Three of these hold and centre each glass vessel in a lab instrument's deck; we need 6,300 a year. Take the vessel's axis and the deck's top face as datums. The glass is 106 mm outside, ±0.5, with a 130 flange whose underside must lie 2 above the deck. The opening in the 12 mm aluminium deck is 122 across. For each clip the deck has a radial pocket, 9.3 wide and 1 deep, open to the opening, with an M3 thread 70 from the axis.

A full vessel weighs 14 N; assume one clip may carry it all. The glass must be centred without play over its whole tolerance, and go in and out by hand every day. A heater round the glass has its top edge 8 below the deck's top, and leaves you a notch 15 wide, down to 12 below the deck's top. Expect 40 °C, water and dilute acid.

The glass varies by 0.25 on its radius, so a rigid seat would either rattle or jam. A springy finger solves that. It hangs 9.5 mm down and its tip stands at radius 52.65, so nominal glass bends it by 0.35 and the smallest by 0.10.

Acetal suits a wet spring that glass slides on, if acid splashes are rinsed off, and 6,300 a year pays for an injection mould. The finger is about 1.4 thick and 9.75 wide. At 0.35 mm it presses with 3 × 2,800 × 2.2 × 0.35 / 9.5³ = 8 N, and its 1.5 mm root sees about 19 MPa. The largest glass raises that to about 33 MPa.

The finger's face leans by 7.5° as a lead-in. The body is 3 thick, so from the pocket's floor it puts the flange 2 above the deck. It is 9 wide, so the pocket keeps it from turning about its single countersunk M3 screw. Wings 20 wide carry the flange inside the opening, with two short cheeks below them.

CAD program (build123d, mm):

```python
"""Clip, one of three round the vessel. Its springy finger helps to centre the glass, whose flange lies on the wings.
The origin is on the screw's axis, 70 from the vessel's axis, at the pocket's floor, 1 below the deck's top; X points away from the vessel, and Z up."""

import math
from build123d import *

DOWN = (0, 0, -1)
SIDES = (-1, 1)
CLEAR = {3: 3.4, 4: 4.5, 5: 5.5, 6: 6.6, 10: 11}
OPENING_D, VESSEL_D = 122, 106
CLIP_R = 70
CLIP_W = 9
CLIP_T = 3
FINGER_L, FINGER_T, FINGER_LEAN, FINGER_GRIP = 9.5, 1.4, 7.5, 0.35  # the vessel bends each finger back by its grip, with 8 N
CHEEK_H = 3


def outline(corners, plane=Plane.XY):
    """A sketch through corners (x, y) or (x, y, radius)."""
    with BuildSketch(plane) as sketch:
        with BuildLine():
            Polyline([c[:2] for c in corners], close=True)
        make_face()
        for x, y, radius in (c for c in corners if len(c) > 2):
            fillet(sketch.vertices().sort_by_distance((x, y, 0))[0], radius)
    return sketch.sketch


def panel(x0, x1, y0, y1, radius=0, plane=Plane.XY):
    return outline([(x, y, radius) if radius else (x, y) for x, y in ((x0, y0), (x1, y0), (x1, y1), (x0, y1))], plane)


def windows(places, size, radius, plane=Plane.XY):
    with BuildSketch(plane) as sketch:
        with Locations(*places):
            RectangleRounded(*size, radius) if radius else Rectangle(*size)
    return sketch.sketch


def discs(places, d, plane=Plane.XY):
    with BuildSketch(plane) as sketch:
        with Locations(*places):
            Circle(d / 2)
    return sketch.sketch


def level(z):
    return Plane.XY.offset(z)


def plain(at, along, d, depth, sink=0):
    return {"at": at, "along": along, "d": d, "depth": depth, "sink": sink}


def drill(holes):
    """Cuts plain, countersunk and tapped holes into the piece being built; blind threads end in the drill's point."""
    cutters = []
    for h in holes:
        mouth, r = Plane(h["at"], z_dir=h["along"]), h["d"] / 2
        wide = h.get("tap", h["d"]) / 2
        side = ([(h["sink"] / 2, 0), (wide, h["sink"] / 2 - wide)] if h["sink"] else [(wide, 0)]) + ([(wide, h["length"])] if "tap" in h else [])
        end = [(0, h["depth"])] if h.get("through") else [(r, h["length"]), (r, h["depth"]), (0, h["depth"] + 0.6 * r)] if "tap" in h else [(r, h["depth"]), (0, h["depth"])]
        cutters.append(Solid.revolve(Face(Wire.make_polygon([mouth.from_local_coords((x, 0, z)) for x, z in [(0, 0), *side, *end]])), 360, Axis(h["at"], h["along"])))
    add(cutters, mode=Mode.SUBTRACT)


CLIP_HOLE = plain((0, 0, CLIP_T), DOWN, CLEAR[3], CLIP_T, sink=6.8)
CLIP_TIP = VESSEL_D / 2 - FINGER_GRIP - CLIP_R  # blown glass strays 0.5 on its diameter


def finger_face(z):
    """The face that meets the glass leans, as a lead-in."""
    return CLIP_TIP + (z + FINGER_L) * math.tan(math.radians(FINGER_LEAN))


root, half, nose = OPENING_D / 2 - 1.2 - CLIP_R, CLIP_W / 2, finger_face(0)
with BuildPart() as clip:
    extrude(outline([(nose, -5), (root - 4, -5), (root - 4, -10, 1), (root, -10, 1), (root, -half), (0, -half), (0, half), (root, half), (root, 10, 1), (root - 4, 10, 1), (root - 4, 5), (nose, 5)]), CLIP_T)
    extrude(discs([(0, 0)], CLIP_W), CLIP_T)
    extrude(outline([(nose, 0), (finger_face(CLIP_T), CLIP_T), (nose, CLIP_T)], Plane.XZ), 5, both=True, mode=Mode.SUBTRACT)
    loft([panel(finger_face(z), finger_face(z) + thick, -wide, wide, plane=level(z)) for z, thick, wide in ((0, FINGER_T + 0.1, 5), (-FINGER_L, FINGER_T - 0.1, 4.75))])
    extrude(windows([(root - 2, s * 8.5) for s in SIDES], (4, 3), 1), CHEEK_H, dir=DOWN, taper=1.5)
    drill([CLIP_HOLE])

result = clip.part
```
